This is the middle section of a robot's forearm, with a motor behind and spur gears in front. Datum: centre of the rear joint; x forward; mm.

- Arm housing at x 0: 130 flange, twelve M6 on 116 PCD, in four groups; two 5 dowels on 112.
- Gear housing at x 137: 124 flange, sixteen M6 on 111 PCD; two 5 dowels on 112.
- Motor on the axis, 60 square, body to the rear: face x 63, 40 pilot, four M4 on 63 PCD; 18 coupling at x 68–101.
- Two 14 shafts at y ±38, each in a 22 × 6 bearing with its front face at x 108.5, held by a circlip.
- Hollow shaft on the axis: 32 × 7 bearing, x 104.3–111.3, free to slide.
- Pinions on the side shafts, ahead of x 114: 31 tip diameter at y −38, its wheel carried by the gear housing; 36 at y 38, its wheel on the hollow shaft.
- The gears run in grease, which must stay out of the motor.
- Peak bending 960 N m; keep it light.
- 1,500 yearly.

The tube is both structure and gearbox, so I cast it in one piece in aluminium A356, with a core in each end and a bulkhead between them.

The bulkhead does three jobs: it carries the motor, keeps the grease in front, with sealed bearings in its openings, and supports the bosses for all three shaft bearings. I bore those seats from the front in one set-up, together with the front dowel holes: the seats' spacing sets the mesh of the 36 pinion, and the dowels place the gear housing, which carries the 31 pinion's wheel.

Outside, the tube tapers from 130 to about 121 mm, then widens a little to meet the gear housing. Behind the bulkhead the wall is just under 8 mm; 960 N m on a 125/110 mm ring gives 13 MPa. The gear room is 100 mm wide, which leaves a wall of at least 10.5 mm, except beside the pinions, where pockets thin it to as little as 4 mm. Elsewhere the wall is more than bending needs, but it feeds the 14 mm front flange as the casting freezes. Each chamber has a threaded plug underneath.

The part in build123d (millimetres):

```python
"""Forearm tube. The origin lies 295 behind the rear joint, so each x is 295 more than in the brief."""

from collections import namedtuple
from functools import cache
from math import cos, radians, sin, tan
from build123d import *

O, X, Y, Z = Vector(0, 0, 0), Vector(1, 0, 0), Vector(0, 1, 0), Vector(0, 0, 1)
ADD = Mode.ADD
CUT = Mode.SUBTRACT
PITCH = {3: 0.5, 4: 0.7, 5: 0.8, 6: 1, 8: 1.25, 10: 1.5, 12: 1.75, 20: 2.5}
CIRCLIPS = {22: (23, 1), 30: (31.4, 1.2), 52: (55, 2), 62: (65, 2)}  # DIN 472: groove, thickness
DRILL_POINT = 140
LEAD_IN = 0.5
SEAT_D = 10.6
SEAT_CUTTER = 2.5
NOTCH_DEPTH = 1.5
Motor = namedtuple("Motor", "frame body length flange pilot pcd screw spline teeth shaft")
WRIST_MOTOR = Motor(60, 166, 170, 10, 40, 63, 4, 9, 10, 20)
WRIST_MODULE = 1
WRIST_PINION = 29
WRIST_WHEEL = 47
A5_PINION = 34
ARM_FRONT = 295
FOREARM_D = 130
TUBE_FRONT = 432
WRIST_D = 122
BULKHEAD = (358, 378)
PINION_BEARING = 403.5
GEAR_FLOOR = 406
SPUR_ROOM_D = 100  # its wall feeds the front flange as the casting freezes


def square_to(at, way):
    """The plane through a point, square to a direction."""
    across = Y if abs(way.X) > 0.99 else X
    return Plane(origin=at, x_dir=across - way * across.dot(way), z_dir=way)


def polar(radius, angle, first=X, second=Y):
    return (first * cos(radians(angle)) + second * sin(radians(angle))) * radius


def evenly(count):
    return [(k + 0.5) * 360 / count for k in range(count)]


def in_pockets(*angles):
    return [middle + angle for middle in evenly(4) for angle in angles]


def on_circle(at, way, pcd, angles):
    plane = square_to(at, way)
    return [plane.from_local_coords(polar(pcd / 2, angle)) for angle in angles]


def outline(*corners):
    """A polygon; a third number rounds that corner."""
    with BuildSketch() as sketch:
        with BuildLine():
            Polyline(*[corner[:2] for corner in corners], close=True)
        make_face()
        for corner in corners:
            if len(corner) > 2:
                fillet(sketch.vertices().sort_by_distance((*corner[:2], 0))[0], corner[2])
    return sketch.sketch


def disc(d):
    with BuildSketch() as sketch:
        Circle(d / 2)
    return sketch.sketch


def pad(sketch, at, way, length, mode=ADD):
    return extrude(square_to(Vector(at), way) * sketch, length, dir=way, mode=mode)


def rods(d, spots, way, length, mode=ADD):
    with Locations(*[square_to(Vector(at), way) for at in spots]):
        Cylinder(d / 2, length, align=(Align.CENTER, Align.CENTER, Align.MIN), mode=mode)


def rod(d, at, way, length, mode=ADD):
    return pad(disc(d), at, way, length, mode)


def spun(sketch, at=O, way=Z, mode=ADD):
    """Revolves a half section (radius, height)."""
    across = square_to(at, way).x_dir
    return revolve(Plane(origin=at, x_dir=across, z_dir=across.cross(way)) * sketch, Axis(at, way), mode=mode)


def turned(profile, at=O, way=Z, mode=ADD):
    """Revolves corners (diameter, height, radius of the corner if it has one)."""
    return spun(outline(*[(d / 2, *rest) for d, *rest in profile]), at, way, mode)


Facing = namedtuple("Facing", "name at way size inner", defaults=(0,))  # size: a diameter, or width and height
Bore = namedtuple("Bore", "name at way d depth fit", defaults=(False,))
Spigot = namedtuple("Spigot", "name at way d depth clear")
Groove = namedtuple("Groove", "name at way bore d width")
Notch = namedtuple("Notch", "name at way along length depth", defaults=(NOTCH_DEPTH,))  # a 90 degree vee
Seats = namedtuple("Seats", "name spots way depth")  # spot faces at the far end of through holes
Holes = namedtuple("Holes", "name spots way d depth thread thread_depth pitch sink sink_depth reamed", defaults=(0, 0, 0, 0, 0, False))
Bolts = namedtuple("Bolts", "name spots way size length grip")  # spots lie in the joint face, and way points to the heads


def threads(name, spots, way, size, depth, pitch=0):
    pitch = pitch or PITCH[size]
    return Holes(name, spots, way, round(size - pitch + 0.01, 1), depth + 2 * pitch, size, depth, pitch)


def tapped(bolts):
    return threads(bolts.name, bolts.spots, bolts.way, bolts.size, bolts.length - bolts.grip + 2 * PITCH[bolts.size])


def dowelled(name, spots, way, d, depth):
    return Holes(name, spots, way, d, depth, reamed=True)


def circlip_groove(at, way, bore):
    d, thickness = CIRCLIPS[bore]
    return Groove("circlip groove", at, way, bore, d, thickness + 0.1)


def drill(holes):
    profile = [(0, 0)]
    if holes.sink or holes.thread:
        d, depth = (holes.sink, holes.sink_depth) if holes.sink else (holes.thread, holes.thread_depth)
        profile += [(d, 0), (d, -depth), (holes.d, -depth)]
    else:
        profile += [(holes.d, 0)]
    profile += [(holes.d, -holes.depth), (0, -holes.depth - holes.d / 2 / tan(radians(DRILL_POINT / 2)))]
    cutter = turned(profile, mode=Mode.PRIVATE)
    with Locations(*[square_to(at, holes.way) for at in holes.spots]):
        add(cutter, mode=CUT)


def cut_notch(notch):
    half, rise = notch.along * notch.length / 2, notch.depth + 2
    root = notch.at - notch.way * notch.depth
    vee = Plane(origin=root - half, x_dir=notch.way.cross(notch.along), z_dir=notch.along) * outline((0, 0), (rise, rise), (-rise, rise))
    extrude(vee, notch.length, dir=notch.along, mode=CUT)
    turned([(0, 0.02), (2 * rise, rise + 0.02), (0, rise + 0.02)], root + half, notch.way, CUT)


def machine(features):
    for f in features:
        if isinstance(f, Bore):
            mouth = [(f.d + 2 * LEAD_IN, 0), (f.d, -LEAD_IN)] if f.fit else [(f.d, 0)]
            turned([(0, 0), *mouth, (f.d, -f.depth), (0, -f.depth)], f.at, f.way, CUT)
        elif isinstance(f, Spigot):
            turned([(f.d - 2 * LEAD_IN, 0), (f.d, -LEAD_IN), (f.d, -f.depth), (f.clear, -f.depth), (f.clear, 0)], f.at, f.way, CUT)
        elif isinstance(f, Groove):
            rod(f.d, f.at, f.way, f.width, CUT)
        elif isinstance(f, Holes):
            drill(f)
        elif isinstance(f, Seats):
            rods(SEAT_D, [at - f.way * f.depth for at in f.spots], -f.way, SEAT_CUTTER, CUT)
        elif isinstance(f, Notch):
            cut_notch(f)


SHAFT_Y = WRIST_MODULE * (WRIST_PINION + WRIST_WHEEL) / 2


def motor_bolts(motor, at, way, length):
    return Bolts("motor screws", on_circle(at, way, motor.pcd, evenly(4)), way, motor.screw, length, motor.flange)


A6_MOTOR_BOLTS = motor_bolts(WRIST_MOTOR, X * BULKHEAD[0], -X, 16)
FOREARM_BOLTS = Bolts("forearm screws", on_circle(X * ARM_FRONT, -X, 116, in_pockets(-17, 0, 17)), -X, 6, 20, 9)
GEARBOX_BOLTS = Bolts("gear housing screws", on_circle(X * TUBE_FRONT, X, 111, in_pockets(-21, -7, 7, 21)), X, 6, 20, 8)
FOREARM_DOWELS, GEARBOX_DOWELS = (on_circle(X * x, X, 112, (90, 270)) for x in (ARM_FRONT, TUBE_FRONT))
FOREARM_PLUGS = [(Vector(350, 0, -62.5), -Z), (Vector(385, 0, -60.5), -Z)]  # motor room, gear room


def grease_holes(plugs, wall):
    return [threads("grease plug", [at + way * 4], way, 10, 14, 1)._replace(depth=wall + 4) for at, way in plugs]


@cache
def cast_forearm_tube():
    shafts = [Vector(BULKHEAD[1] - 1, side * SHAFT_Y, 0) for side in (-1, 1)]
    with BuildPart() as tube:
        turned([(0, ARM_FRONT), (FOREARM_D, ARM_FRONT), (FOREARM_D, 318, 200), (WRIST_D - 1, 398), (WRIST_D + 1, 402), (WRIST_D + 2, TUBE_FRONT), (0, TUBE_FRONT)], O, X)
        turned([(0, ARM_FRONT), (102, ARM_FRONT), (102, 316), (112, 324), (110, BULKHEAD[0], 4), (0, BULKHEAD[0])], O, X, CUT)
        turned([(0, BULKHEAD[1]), (SPUR_ROOM_D, BULKHEAD[1], 4), (SPUR_ROOM_D, 405), (96, 412), (96, TUBE_FRONT), (0, TUBE_FRONT)], O, X, CUT)
        rods(32, shafts, X, GEAR_FLOOR - BULKHEAD[1] + 1)  # bearing bosses
        rod(50, X * shafts[0].X, X, GEAR_FLOOR - BULKHEAD[1] + 1)
        for at, teeth in zip(shafts, (WRIST_PINION, A5_PINION)):
            rod(WRIST_MODULE * (teeth + 2) + 3, (GEAR_FLOOR, at.Y, 0), X, 30, CUT)
    return tube.part


FOREARM_TUBE = [
    Facing("rear flange", X * ARM_FRONT, -X, FOREARM_D + 4),
    Facing("A6 motor seat", X * BULKHEAD[0], -X, 84),
    Bore("A6 motor pilot", X * BULKHEAD[0], -X, WRIST_MOTOR.pilot, 34, True),
    tapped(FOREARM_BOLTS), tapped(A6_MOTOR_BOLTS), dowelled("dowels", FOREARM_DOWELS, -X, 5, 8),
    Facing("front flange", X * TUBE_FRONT, X, FOREARM_D),
    *[Bore("pinion bearing seat", Vector(GEAR_FLOOR, side * SHAFT_Y, 0), X, 22, GEAR_FLOOR - PINION_BEARING + 6, True) for side in (-1, 1)],
    *[circlip_groove(Vector(PINION_BEARING, side * SHAFT_Y, 0), X, 22) for side in (-1, 1)],
    Bore("hollow shaft bearing seat", X * GEAR_FLOOR, X, 32, 8, True),
    Bore("sleeve way", X * (GEAR_FLOOR - 8), X, 28, 12),
    Holes("shaft ways", [Vector(PINION_BEARING - 6, side * SHAFT_Y, 0) for side in (-1, 1)], X, 19, 44),
    *grease_holes(FOREARM_PLUGS, 13),
    tapped(GEARBOX_BOLTS), dowelled("dowels", GEARBOX_DOWELS, X, 5, 8)]

with BuildPart() as tube:
    add(cast_forearm_tube())
    machine(FOREARM_TUBE)

result = tube.part
```
